Requirements for the wheel that locks a toy robot's hips in two positions, 70 degrees apart. Positions are (back, up) from the hip axis, in the first position; widths are from the centre plane.
- Shaft: 8 mm hexagon bar. The wheel must not slip or rock on it.
- Bolt: rises from below, 16 mm wide and 5 mm thick at 22.6 mm from the axis, where its carrier begins. Its flanks narrow by 10 degrees each to a tip 20 mm from the axis. Load up to 460 N when the wheel is forced towards the second position, and 57 N the other way.
- Bolt's carrier: 3.6 mm thick, it reaches round behind the wheel, 23 mm from the axis, to a head above it. As the lock opens it drops by up to 4.6 mm, and the head's lower front corner comes down to (7, 17.4).
- To reach the second position, the wheel's front turns down.
- Two springs, one each side, push the wheel that way with 0.43 N m each. Their coils have a 17.9 mm bore and fill widths 4.8 to 13.8. The inner end of each, 1.6 mm wire, runs from (-8.4, 4.9) to (0.1, 19.6).
- Walls stand 15.5 mm out on each side.
- 60,000 a year.

The bolt rubs on the wheel each time the lock opens, so I use moulded acetal. The rim is 44 mm across and has two notches 70 degrees apart. Each is 3.5 mm deep with 0.3 mm of play a side, and its flanks follow the bolt's taper. Rim and notch walls are 8.6 mm wide, so 460 N on 2 mm of bolt gives 27 MPa, which acetal stands for a short push. Between rim and hub the web is only 3.2 mm thick.

A 30.4 mm long hub passes through the spring coils and keeps the wheel square. Its hexagon socket is drafted from both ends to 7.92 mm in the middle, so it grips the bar there.

A 6 mm peg on each side takes the spring's end. The force is 430 / 13 = 33 N, and the peg is cored to keep its wall thin. The rim covers only the notches and the pegs. The rest has to be cut away: as the lock opens, the carrier's head comes down to 18.8 mm from the axis, 3.2 mm inside the rim's circle.

The model, in CadQuery:

```python
"""Latch wheel. A sector with a notch for each mode, and a peg on each side for the hip springs. It is pressed on the hexagon shaft, between the two walls."""

from math import cos, radians, sin, tan
import cadquery as cq

DRAFT = 1
RIB_DRAFT, SOCKET_DRAFT = 0.6, 0.55
LEAD_IN = 0.4  # on the ends of the hub and the pegs
RISE = 70
HEX_AF = 8
HEX_GRIP = 0.08  # across the flats: the sockets grip the hip shaft, and keep the latch wheel in time with the legs
LATCH_D, LATCH_W, NOTCH_H, NOTCH_PLAY, HUB_D, HUB_HALF = 44, 8.6, 3.5, 0.3, 14.6, 15.2
LATCH_SECTOR = (93, 289)  # the wheel's rim reaches from one angle to the other
BOLT_T = 5
BOLT_TAPER = 10
HIP_WIRE = 1.6
HIP_COIL_D = 19.5
HIP_WRAP = 1560
SPRING_PEG_D, SPRING_PEG_REACH, SPRING_PEG_OUT = 6, 13, 8.5


def turned(point, angle):
    (u, v), a = point, radians(angle)
    return u * cos(a) - v * sin(a), u * sin(a) + v * cos(a)


def hexagon(flats):
    return [turned((flats / 2 / cos(radians(30)), 0), a) for a in range(0, 360, 60)]


def prism(start, end, outline, taper=DRAFT, outset=0):
    """Extrudes an outline from start to end, narrowing by the draft."""
    drawn = cq.Workplane("YZ", origin=(start, 0, 0)).polyline(outline).close()
    if outset:
        drawn = drawn.offset2D(outset, "intersection")
    return drawn.extrude(end - start, taper=taper)


def post(start, end, diameter, centre=(0, 0), taper=DRAFT):
    """A round one, narrowing by the draft."""
    length = abs(end - start)
    cone = cq.Solid.makeCone(
        diameter / 2,
        diameter / 2 - length * tan(radians(taper)),
        length,
        cq.Vector(start, *centre),
        cq.Vector(end - start, 0, 0),
    )
    return cq.Workplane(obj=cone)


def tooth(play, foot, top):
    """The bolt's tapered end, about the hip's axis."""
    low, high = [BOLT_T / 2 + play - (z + LATCH_D / 2 + 0.6) * tan(radians(BOLT_TAPER)) for z in (foot, top)]
    return [(low, foot), (high, top), (-high, top), (-low, foot)]


def spring_leg(along, aside=0):
    """A point so far along the hip spring's short leg and so far outside it, about the hip's axis."""
    return turned((HIP_COIL_D / 2 + aside, -along), 270 - HIP_WRAP)


notch = tooth(NOTCH_PLAY, -LATCH_D / 2 - 2, NOTCH_H - LATCH_D / 2)
notches = [[turned(p, a) for p in notch] for a in (0, -RISE)]
first, last = LATCH_SECTOR
gap = [(0, 0), *[turned((LATCH_D, 0), a) for a in (last, (first + last + 360) / 2, first)]]
peg = spring_leg(SPRING_PEG_REACH, (HIP_WIRE + SPRING_PEG_D) / 2)

# The recess leaves a rib along the notches and the sector's ends
recess = post(LATCH_W / 2, 1.6, LATCH_D - 5, taper=3)
for outline in notches:
    recess = recess.cut(prism(1.6, LATCH_W / 2, outline, taper=3, outset=3.2))
recess = recess.cut(prism(1.6, LATCH_W / 2, gap, taper=3, outset=2.5))

piece = post(0, LATCH_W / 2, LATCH_D).cut(recess)
for outline in (gap, *notches):
    piece = piece.cut(prism(LATCH_W / 2, 0, outline, outset=0.07))

hub = post(0, HUB_HALF, HUB_D + 0.2, taper=RIB_DRAFT).faces(">X").edges().chamfer(LEAD_IN)
spring_peg = (
    post(1.6, SPRING_PEG_OUT, SPRING_PEG_D + 0.08, peg, taper=RIB_DRAFT)
    .faces(">X").edges().chamfer(LEAD_IN)
)
piece = piece.union(hub).union(spring_peg)
piece = piece.cut(post(SPRING_PEG_OUT, 1.6, SPRING_PEG_D - 3.6, peg))

# It takes the hip shaft: a press fit at its floor, drafted to a chamfered mouth
flats = HEX_AF - HEX_GRIP + 2 * HUB_HALF * tan(radians(SOCKET_DRAFT))
piece = piece.cut(prism(HUB_HALF, 0, hexagon(flats), taper=SOCKET_DRAFT))
piece = piece.cut(prism(HUB_HALF, HUB_HALF - 0.8, hexagon(flats + 1.2), taper=45))

result = piece.mirror("YZ", union=True)
```
